This bar joins the two forks of a 1.6 t stacker to its lifting carriage, 300 a year. Heights count from the floor with the forks down: each fork is an inverted channel, 190 mm wide with 25 mm walls, from 25 to 90 mm high, centred 245 mm off the middle, and it brings 7.85 kN at 600 mm ahead of the bar's front face. Two 20 mm upright plates, centred 221 mm off the middle, take the load from the bar's back, a backrest stands on it at 175 mm, and fixed legs, 116 mm wide, 75 mm high and bevelled 8 mm at their top edges, pass under it inside the forks; there is room for 1,000 mm of width, and the mast's rails, which the bar must pass freely, begin 45 mm behind its front face.

Each fork twists the bar with 7.85 × 0.6 = 4.7 kN m, and the legs cut into it just where that twist has to pass. I profile-cut it from one 40 mm S355 plate, so no weld lies across the path.

It is 900 mm wide and runs from 25 to 175 mm high, so the fork walls meet it over their full height. Two notches, 140 mm wide and 57 mm deep, continue the forks' inner channels. They clear the legs by 12 mm a side and 7 mm above.

Over a notch, 93 × 40 mm remains. If half a fork's moment goes round it from the outer wall, the shear is about 62 MPa, equal to 108 MPa in tension, against 200 allowed. The stress gathers in the notch corners, so these have a 15 mm radius, which still clears the legs. A proof load should check them.

The part in FreeCAD (millimetres):

```python
"""Crossbar, drawn with the forks raised by 10: y is the height from the floor, 10 more than with the forks down.

x runs across from the middle, z from the back face to the front face."""

import math
import FreeCAD as App
import Part
from FreeCAD import Vector

FORK_Y = 245
RAISED = 10
FORK_W = 190
FORK_H = 65
BLADE_T = 8
BAR_T = 25
FORK_TOP = 90 + RAISED
CROSSBAR_HALF = 450
CROSSBAR_TOP = 185
CROSSBAR_T = 40
LEG_NOTCH_R = 15  # the forks' moment passes round these corners of the crossbar


def path_edges(corners):
    """Closed path of lines through corners (u, v) or (u, v, radius), with a tangent arc at each radius."""
    points, turns = [Vector(c[0], c[1], 0) for c in corners], []
    for k, (corner, p) in enumerate(zip(corners, points)):
        if len(corner) < 3:
            turns.append((p,))
            continue
        a = (points[k - 1] - p).normalize()
        b = (points[(k + 1) % len(points)] - p).normalize()
        half, r = a.getAngle(b) / 2, corner[2]
        turns.append((
            p + a * (r / math.tan(half)),
            p + (a + b).normalize() * (r / math.sin(half) - r),
            p + b * (r / math.tan(half)),
        ))
    edges = []
    for k, turn in enumerate(turns):
        if len(turn) == 3:
            edges.append(Part.Arc(*turn).toShape())
        onward = turns[(k + 1) % len(turns)][0]
        if (onward - turn[-1]).Length > 1e-6:
            edges.append(Part.LineSegment(turn[-1], onward).toShape())
    return edges


def outline(*corners):
    return Part.Face(Part.Wire(path_edges(corners)))


def mirrored(half):
    """The corners of an outline that is symmetric about u = 0, from those of its right half."""
    return [*half, *[(-c[0], *c[1:]) for c in half[::-1] if c[0]]]


low, under, inner = FORK_TOP - FORK_H, FORK_TOP - BLADE_T, FORK_W / 2 - BAR_T

# notched over the legs
bar = outline(*mirrored([
    (FORK_Y - inner, low),
    (FORK_Y - inner, under, LEG_NOTCH_R),
    (FORK_Y + inner, under, LEG_NOTCH_R),
    (FORK_Y + inner, low),
    (CROSSBAR_HALF, low, 4),
    (CROSSBAR_HALF, CROSSBAR_TOP, 50),
])).extrude(Vector(0, 0, CROSSBAR_T))

result = bar
Part.show(result)
```
